- Keeps splashed water out of a mower's electronics tub, under a screwed lid that dealers open for repairs.
- Datum: the tub's rim, flat, 2.6 mm wide. Its outside measures 128 x 265.2 mm, with corner radii of 14 mm at the front and 24 mm at the rear.
- The lid has a groove above the rim, 5 mm wide, from 1.2 mm outside the rim's outer edge to 1.2 mm inside its inner edge. With the lid shut, the groove's floor is 2 mm above the rim.
- Four rubber cable grommets sit in the front rim, level with its top, and must be held down.
- Eight screws close the lid, so the closing force must be low.
- 5 to 40 °C, damp. 30,000 a year.

A lid held by eight screws into plastic cannot press a hard gasket evenly over about 750 mm of rim. Closed-cell foam needs little force and takes up warp in both mouldings.

It is 3 mm thick when free. The 2 mm gap squeezes it by a third, enough to seal without flattening it. The ring is 4.2 mm wide, 0.8 mm more than the rim on each side, so it still covers the rim when it lies slightly off. That leaves 0.4 mm to each wall of the groove.

The ring is flat and has one thickness, so a steel-rule die cuts it from sheet. It runs unbroken across the grommets and presses them into their notches.

The groove opens downward, and with 0.4 mm free at each wall a plain ring would drop out when the lid is fitted or lifted. So the ring's whole upper face is self-adhesive and sticks to the groove's floor, which is wiped with alcohol first. Common adhesives hold poorly on the lid's polypropylene, so the film is of a grade for plastics of low surface energy. At about 0.1 mm it is thinner than the foam's own tolerance, and the squeeze stays about a third. The film goes onto the sheet before the die cuts it, and its liner keeps the ring in shape until it is fitted. The lower face is bare, so the ring lifts off rim and grommets with the lid.

The model, in CadQuery:

```python
"""Lid seal. Closed-cell foam, drawn free; the tub's rim presses it in by a third. Its upper face is self-adhesive and holds it in the lid."""

import cadquery as cq

TUB = [(-70, 132.6, 14), (58, 132.6, 24)]
TUB_WALL = 2.6
LID_SEAL_T = 3
LID_SEAL_LAP = 0.8


def pad(corners, height, grow=0.0):
    """A plate through corners (x, y, radius) and their mirror images, with every side moved outward by grow."""
    (x0, y, r0), (x1, _, r1) = corners
    return (
        cq.Workplane("XY")
        .center((x0 + x1) / 2, 0)
        .rect(x1 - x0 + 2 * grow, 2 * (y + grow))
        .extrude(height)
        .edges("|Z and <X")
        .fillet(r0 + grow)
        .edges("|Z and >X")
        .fillet(r1 + grow)
    )


seal = pad(TUB, LID_SEAL_T, LID_SEAL_LAP).cut(pad(TUB, LID_SEAL_T, -TUB_WALL - LID_SEAL_LAP))

result = seal
```
